- Holds one roller of a peristaltic pump between two rotor flanges. 900 a year.
- Datum: the rear flange's inner face; the front flange's is 15 mm away.
- Each flange has a 6 mm socket, 1.2 mm deep, on the axle's line. Round it stands a boss 8 mm across; from there out to 17.5 mm the flange is cut back 0.5 mm, so it touches only the bearing's inner ring.
- Two ball bearings, 6 × 13 × 5 mm, lie against the flanges, from 0 to 5 and from 10 to 15 mm. Their inner rings are 8.2 mm across and must stand still.
- The roller's 11 mm bore turns round the space between the bearings.
- An M3 screw runs through from the front flange into the rear one.
- Load: 100 N across, shared by the bearings. Leaks of water or cleaner possible.

The M3 screw should clamp, not carry the roller, so the axle is a tube round it with a 3.2 mm bore. Between the bearings it has a collar 8 mm across and exactly 5 mm long. Screw, flanges, inner rings and collar then form one solid 15 mm stack, and the inner rings can't turn.

The ends are 5.98 mm, a slide fit in bearings and sockets alike. Overall it is 17 mm long, while the sockets' floors are 17.4 mm apart. The axle never bottoms, so the clamping force always goes through the rings.

Each bearing puts 50 N on it, 2.5 mm from a flange. That is 0.125 N m, or about 6.5 MPa in the thin journal, which is very little.

I turn it from stainless 303 bar because a leak would rust plain steel under the bearings.

The model, in OpenSCAD:

```openscad
// Roller axle. A stainless tube; its screw clamps both inner rings against the collar

$fn = 96;

LEAD_IN = 0.3;  // chamfer round the outside of both ends
CLEAR_M3 = 3.2;
B686 = [6, 13, 5];  // bore, outside diameter, width
SPIGOT_L = 1;
ROLLER_L = 15;
AXLE_D = 8;
AXLE_PLAY = 0.02;
eps = 0.01;

journal = B686[0] - AXLE_PLAY;

// A cylinder standing on z = 0, with both ends chamfered by c.
module chamfered_cylinder(d, h, c) {
    rotate_extrude()
        polygon([
            [0, 0],
            [d / 2 - c, 0],
            [d / 2, c],
            [d / 2, h - c],
            [d / 2 - c, h],
            [0, h]
        ]);
}

module axle() {
    difference() {
        union() {
            translate([0, 0, B686[2]])
                cylinder(d = AXLE_D, h = ROLLER_L - 2 * B686[2]);
            translate([0, 0, -SPIGOT_L])
                chamfered_cylinder(journal, ROLLER_L + 2 * SPIGOT_L, LEAD_IN);
        }
        translate([0, 0, -SPIGOT_L - eps])
            cylinder(d = CLEAR_M3, h = ROLLER_L + 2 * SPIGOT_L + 2 * eps);
    }
}

axle();
```
